A small robot's wheel is driven through an open pair of spur gears, and this is the driven one. It meshes with an acetal gear of 48 teeth, module 1.5, 20° pressure angle and 8 mm face, 63 mm away. It sits on a hexagonal aluminium core, 19.05 mm across the flats. From the gear's outer face the hexagon is 15.5 mm long, and at 11.75 mm an M4 x 10 set screw stands in one of its flats, with its outer end 13 mm from the axis. Peak torque is 2.6 N m, either way. There is floor dust and nobody will grease it. Four are needed a year.

The distance fixes the tooth count: 2 x 63 / 1.5 - 48 = 36. At peak torque the teeth carry 2.6 / 0.027 = 96 N. On an 8 mm face that bends them with about 96 / (8 x 1.5 x 0.38) = 21 MPa, which acetal takes. It can run dry against its mate, but acetal wears faster on acetal than on steel or nylon, and floor dust adds to that. The play at the teeth is 0.24 mm as drawn: check it now and then, and change both gears when it has doubled.

A set screw would strip a plastic thread, so the core holds the thread and the gear only has to grip the core. I turn and hob the blank, bore it to 19 mm and broach a hexagon of 19.02 mm: 0.03 mm of press, with flats that carry the torque.

The hub is 28 mm across and 7.5 mm long, which leaves 3 mm of wall at the hexagon's corners. A 4.2 mm cross hole lets the set screw through. The screw ends inside the hub's wall, so it also keeps the gear from creeping along its core.

Nothing covers the pair, and where the teeth meet they can draw in a finger. Keep hands off while the motors have power.

The model, in CadQuery:

```python
"""Wheel gear."""

import math
import cadquery as cq

LEAD_IN = 0.4
MODULE = 1.5
PRESSURE_ANGLE = 20
BACKLASH = 0.12
FACE = 8
HUB_L = 7.5
SET_SCREW_Z = FACE + HUB_L / 2
CORE = (19.05, 8, 11)  # hexagonal metal core of an acetal gear: across the flats, bore, nose diameter
CORE_BORE = 19  # the broach starts from it
CORE_SEAT = CORE[0] - 0.03  # a press fit


def polar(radius, angle):
    return radius * math.cos(math.radians(angle)), radius * math.sin(math.radians(angle))


def gear_outline(teeth):
    """Involute teeth, the first on +x."""
    angle, pitch = math.radians(PRESSURE_ANGLE), MODULE * teeth / 2
    base, root, tip = pitch * math.cos(angle), pitch - 1.25 * MODULE, pitch + MODULE
    middle = (base + tip) / 2

    def flank(radius, side, tooth):
        roll = math.acos(min(base / radius, 1))
        half = (math.pi * MODULE / 2 - BACKLASH) / (2 * pitch) + math.tan(angle) - angle - math.tan(roll) + roll
        return polar(radius, 360 * tooth / teeth + side * math.degrees(half))

    outline = cq.Workplane("XY").moveTo(*flank(root, -1, 0))
    for tooth in range(teeth):
        if tooth > 0:
            outline = outline.lineTo(*flank(root, -1, tooth))
        outline = (
            outline.lineTo(*flank(base, -1, tooth))
            .threePointArc(flank(middle, -1, tooth), flank(tip, -1, tooth))
            .lineTo(*flank(tip, 1, tooth))
            .threePointArc(flank(middle, 1, tooth), flank(base, 1, tooth))
            .lineTo(*flank(root, 1, tooth))
        )
    return outline.close()


teeth, hub, bore = 36, 28, CORE_BORE
end = FACE + HUB_L

boss = (
    cq.Workplane("XZ")
    .polyline([
        (bore / 2, FACE),
        (hub / 2, FACE),
        (hub / 2, end - LEAD_IN),
        (hub / 2 - LEAD_IN, end),
        (bore / 2 + LEAD_IN, end),
        (bore / 2, end - LEAD_IN),
    ])
    .close()
    .revolve(360, (0, 0, 0), (0, 1, 0))
)
core = (
    cq.Workplane("XY")
    .transformed(rotate=(0, 0, 30))
    .polygon(6, CORE_SEAT / math.cos(math.radians(30)))
    .extrude(end)
)
# the core's set screw stands in it, and locks the gear lengthwise
set_screw = cq.Workplane("YZ", origin=(0, 0, SET_SCREW_Z)).circle(4.2 / 2).extrude(hub)

result = gear_outline(teeth).extrude(FACE).union(boss).cut(core).cut(set_screw)
```
